- The spacer that joins the two side plates of a robot's lower column link and makes them act as one.
- Datum: the foot axis; x toward the knee axis at 250 mm, y toward the front.
- Plates: inner faces 76 mm apart, 140 mm wide at the foot and 100 mm at the knee. They can be drilled where the core needs it.
- Load: up to 229 N·m enters one plate at the knee and leaves through the other at the foot.
- A drive 124 mm across fills the space round the foot axis.
- The upper link, a bar 80 mm wide, folds down in front, between the same plates, until the links stand 30° apart.
- Cables enter and leave from behind, at x = 100 and x = 146, in liners of 24 mm outside diameter and 16 mm length. One cable goes on through a plate, by a 14 mm hole at (121, −18).
- Greenhouse humidity; 20 a year.

The folded upper link sets the shape. The core's front slopes from y = 54 near the foot to y = −28 near the knee, which leaves about 5 mm to the bar when the column is shut. It starts at x = 66, 4 mm clear of the drive.

It is milled from a 6061 block, 76 mm high, with one pocket right through. The pocket saves weight, gives the cables a way inside, and lies open at the hole in the plate. The back wall is about 16 mm thick, enough to hold the cable liners.

Five M5 screws a side, tapped 14 mm deep, sit in the thick walls. At 229 N·m the most loaded one must pass about 1,300 N. A class 12.9 screw clamps with about 11 kN, so friction at 0.15 carries 1,650 N.

Anodising protects it.

CAD program (FreeCAD, mm):

```python
"""Shin core."""

import math

import FreeCAD as App
import Part
from FreeCAD import Vector

FORK_GAP = 38
PITCH = {2: 0.4, 2.5: 0.45, 3: 0.5, 4: 0.7, 5: 0.8, 6: 1, 8: 1.25, 10: 1.5, 12: 1.75, 14: 2, 16: 2}
Y = Vector(0, 1, 0)
Z = Vector(0, 0, 1)
SIDES = (-1, 1)


def outline(points, z, radius):
    """A polygon; a point's third number, or else radius, rounds that corner."""
    corners = [Vector(p[0], p[1], z) for p in points]
    arcs = []
    for i, corner in enumerate(corners):
        r = points[i][2] if len(points[i]) > 2 else radius
        u = (corners[i - 1] - corner).normalize()
        v = (corners[(i + 1) % len(corners)] - corner).normalize()
        half = u.getAngle(v) / 2
        reach = r / math.tan(half)
        middle = corner + (u + v).normalize() * (r / math.sin(half) - r)
        arcs.append((corner + u * reach, middle, corner + v * reach))
    edges = []
    for i, arc in enumerate(arcs):
        edges.append(Part.LineSegment(arcs[i - 1][2], arc[0]).toShape())
        edges.append(Part.Arc(*arc).toShape())
    return Part.Face(Part.Wire(edges))


def holes(shape, points, way, d, depth):
    return shape.cut([Part.makeCylinder(d / 2, depth, Vector(*p), way) for p in points])


def tapped(shape, points, way, m, depth):
    """Blind threads; the core hole runs three pitches further."""
    shape = holes(shape, points, way, m, depth)
    return holes(shape, points, way, round(m - PITCH[m], 2), depth + 3 * PITCH[m])


CORE_SCREWS = [(76, 36), (76, -40), (124, -39), (178, -38), (132, -2)]
TRUNK_WAY = 24
SHIN_WAYS = (100, 146)


def make_shin_core():
    p = outline([(66, -48), (196, -46), (188, -28), (66, 54)], -FORK_GAP, 4).extrude(Z * (2 * FORK_GAP))
    p = p.cut(outline([(84, -31), (161, -31, 8.2), (161, -14, 8.2), (127, -10, 20), (84, 30)], -FORK_GAP, 9).extrude(Z * (2 * FORK_GAP)))
    for side in SIDES:
        p = tapped(p, [(x, y, side * FORK_GAP) for x, y in CORE_SCREWS], Z * -side, 5, 14)
    for x in SHIN_WAYS:  # the trunk cable's ways in and out
        p = holes(p, [(x, -50, 0)], Y, TRUNK_WAY, 22)
    return p.removeSplitter()


result = make_shin_core()
Part.show(result)
```
